Fixed half of the hinge for a smoker's lid. Heights from the ground, radii from the can's axis.

- Can: outside radius 51 mm. The wall is plain only from 166.5 to 175.1 mm, between two beads that stand 2 and 1.7 mm proud.
- Fixing points: two 2.6 mm holes, 170.4 mm up, 16° either side of the front.
- Lid half: a flat bar, 2 x 1.2 mm in section, lies across the front at radius 66 mm and height 180.4 mm. It closes a window 10.4 mm wide and 5 mm long.
- The lid's foot reaches out to radius 54.6 mm and down to 179.9 mm; pass under it.
- The lid weighs about 1.5 N and swings 160°. No loose pin is wanted.
- Warm, damp and tarry.
- 100,000 a year.

With no pin allowed, this leaf has to grip the lid's bar itself. I blank it from 1.2 mm stainless 304, which resists damp and still curls.

- **Ears:** 7.6 mm high, to sit between the beads. Each is bent back 16° to follow the can, and has a 2.6 mm hole.
- **Arm:** it turns out 79° and rises 11°, passing about 3 mm under the lid's foot. It tapers from 13.6 mm to the tongue.
- **Tongue:** 10 mm wide, 0.2 mm clear each side in the window.
- **Knuckle:** curled 295° to a 2.5 mm bore. The bar's diagonal is √(2² + 1.2²) = 2.33 mm, so it turns with about 0.2 mm of play.

The multi-slide leaves the tongue upright. It is curled only after the lid's window has dropped over it.

The part in OpenSCAD (millimetres):

```openscad
/*
Can leaf. Two ears lie on the barrel; the arm tapers to a tongue that is curled through the lid leaf's window.

The origin lies on the can's wall at the front, 51 mm from its axis and 170.4 mm above the ground; Y points up and Z out from the can.
*/

$fn = 96;

LEAF = 1.2;
CAN_R = 51;
ARM = 13.5;
ARM_W = 13.6;
ARM_SLOPE = 11;
TONGUE_W = 10;
KNUCKLE_R = 1.25;
KNUCKLE_WRAP = 295;
EAR_H = 7.6;
EAR_CORNER_R = 3.5;
EAR_ANGLE = 16;
HINGE_HOLE = 2.6;

EAR_STRAIGHT = (CAN_R - LEAF) * tan(EAR_ANGLE / 2);
EAR_HOLE = 2 * EAR_STRAIGHT;
KNUCKLE_START = EAR_H / 2 + ARM;

eps = 0.01;

// Side view of a strip that runs along +X and bends down around an inner radius r,
// with a short straight lead at the start and a straight tail at the end
module bend(r, angle, tail = eps) {
    steps = ceil($fn * angle / 360);
    end = tail * [cos(angle), -sin(angle)];
    function at(radius, a) = [radius * sin(a), radius * cos(a) - r];

    polygon(concat(
        [[-eps, 0], [-eps, LEAF]],
        [for (i = [0 : steps]) at(r + LEAF, angle * i / steps)],
        [at(r + LEAF, angle) + end, at(r, angle) + end],
        [for (i = [steps : -1 : 0]) at(r, angle * i / steps)]
    ));
}

// Ears: a flat middle, with a bend and a rounded, drilled end on each side
module middle() {
    translate([-EAR_STRAIGHT, -EAR_H / 2, 0])
        cube([2 * EAR_STRAIGHT, EAR_H, LEAF]);
}

module ear_bend() {
    rotate([90, 0, 0])
        linear_extrude(EAR_H, center = true)
            bend(LEAF, EAR_ANGLE);
}

module ear() {
    translate([EAR_STRAIGHT, 0, 0]) {
        translate([0, 0, -LEAF])
            rotate([0, EAR_ANGLE, 0])
                translate([0, 0, LEAF])
                    linear_extrude(LEAF)
                        difference() {
                            hull() {
                                translate([0, -EAR_H / 2])
                                    square([EAR_STRAIGHT, EAR_H]);
                                for (side = [-1, 1])
                                    translate([
                                        EAR_STRAIGHT + EAR_H / 2 - EAR_CORNER_R,
                                        side * (EAR_H / 2 - EAR_CORNER_R)
                                    ])
                                        circle(r = EAR_CORNER_R);
                            }
                            translate([EAR_HOLE - EAR_STRAIGHT, 0])
                                circle(d = HINGE_HOLE);
                        }
        ear_bend();
    }
}

// Arm and tongue, drawn lying flat and then raised about the arm's bend
module knuckle() {
    translate([0, KNUCKLE_START, 0])
        rotate([90, 0, 90])
            linear_extrude(TONGUE_W, center = true)
                bend(KNUCKLE_R, KNUCKLE_WRAP, tail = 0.1);
}

module arm() {
    translate([0, EAR_H / 2, 2 * LEAF])
        rotate([90 - ARM_SLOPE, 0, 0])
            translate([0, -EAR_H / 2, -2 * LEAF]) {
                linear_extrude(LEAF)
                    polygon([
                        [-ARM_W / 2, EAR_H / 2],
                        [ARM_W / 2, EAR_H / 2],
                        [ARM_W / 2, EAR_H / 2 + LEAF],
                        [TONGUE_W / 2, KNUCKLE_START - LEAF],
                        [TONGUE_W / 2, KNUCKLE_START],
                        [-TONGUE_W / 2, KNUCKLE_START],
                        [-TONGUE_W / 2, KNUCKLE_START - LEAF],
                        [-ARM_W / 2, EAR_H / 2 + LEAF]
                    ]);
                knuckle();
            }
}

module arm_bend() {
    translate([0, EAR_H / 2, LEAF])
        mirror([0, 0, 1])
            rotate([90, 0, 90])
                linear_extrude(ARM_W, center = true)
                    bend(LEAF, 90 - ARM_SLOPE);
}

union() {
    middle();
    ear();
    mirror([1, 0, 0]) ear();
    arm_bend();
    arm();
}
```
